A plastic access door on a street sweeper, 301 mm high and 4 mm thick, needs a firm edge to carry its hinge. Heights count from the door's lower edge, distances from the upright hinge pin. The door begins 11.5 mm from the pin, ends 684 mm from it, and its flat inner face lies 1.5 mm outside the pin's axis. Two moving knuckles, 12 mm across and 28 mm long with 1 mm end chamfers, start at heights 98.3 and 221.7; two fixed ones, 13 mm across, sit at 70 to 98 and 250 to 278. Someone may lean on the free edge with 100 N. It lives outdoors in spray, and 600 are needed a year.

The door's plastic cannot hold a knuckle, so a steel strip spreads the hinge's load over it. It is 3 mm S235, laser cut flat and powder coated after the knuckles are welded on. Three millimetres centre it on the pin's axis when it lies against the door.

Leaning gives 100 × 0.684 = 68 N m. Over the 123 mm between the knuckles that is 550 N on each. Two tabs, 26 mm long, reach 6 mm from the axis and touch the knuckles; they stop 1 mm short of each end to miss the chamfers. Elsewhere the edge stays 8 mm from the axis, which clears the fixed knuckles by 1.5 mm.

The strip runs the door's full height and is 55.5 mm wide. That gives a bond of about 300 × 52 mm, where the moment causes only some 0.1 MPa of shear. The two far corners have a 5 mm radius. It is symmetrical through its thickness, so one piece serves both hands of door.

The part in build123d (millimetres):

```python
"""Hinge strip. Z counts from the ground, with the door's lower edge at 90; the hinge pin's axis is at X = 196.5. The thickness is drawn from Y = 0 to -3, not at its place on the pin."""

import math
from build123d import *

PANEL_TOP = 391
LOWER_DOOR_Z = 90
LOWER_HINGE, KNUCKLE_Z, KNUCKLE_L = (196.5, 549.5), ((160, 188.3), (340, 311.7)), 28  # (fixed, moving) knuckles


def outline(points, radius=0):
    """A polygon; a third number rounds that corner, or radius all of them."""
    corners, edges = [Vector(p[0], p[1]) for p in points], []
    if sum(a.cross(b).Z for a, b in zip(corners, corners[1:] + corners[:1])) < 0:
        return outline(points[::-1], radius)
    for k, (p, here) in enumerate(zip(points, corners)):
        back, on, r = (corners[k - 1] - here).normalized(), (corners[(k + 1) % len(points)] - here).normalized(), p[2] if len(p) > 2 else radius
        half = math.acos(back.dot(on)) / 2
        edges.append([here + back * r / math.tan(half), here + (back + on).normalized() * r * (1 / math.sin(half) - 1), here + on * r / math.tan(half)] if r else [here])
    arcs = [[Edge.make_three_point_arc(*e)] if len(e) > 1 else [] for e in edges]
    lines = [[Edge.make_line(a[-1], b[0])] if (a[-1] - b[0]).length > 1e-6 else [] for a, b in zip(edges, edges[1:] + edges[:1])]
    return Face(Wire([e for arc, line in zip(arcs, lines) for e in arc + line]))


def pad(plane, faces, start, end, mode=Mode.ADD):
    """Extrudes one sketch, or several, between two heights over a plane."""
    extrude([plane.offset(start) * face for face in (faces if isinstance(faces, list) else [faces])], end - start, dir=plane.z_dir, mode=mode)


SIDE = Plane.XZ

x = LOWER_HINGE[0] + 6
tabs = [p for _, z in KNUCKLE_Z for p in ((x + 2, z + 1), (x, z + 1), (x, z + KNUCKLE_L - 1), (x + 2, z + KNUCKLE_L - 1))]
with BuildPart() as bar:
    pad(SIDE, outline([(x + 2, LOWER_DOOR_Z), *tabs, (x + 2, PANEL_TOP), (260, PANEL_TOP, 5), (260, LOWER_DOOR_Z, 5)]), 0, 3)

result = bar.part
```
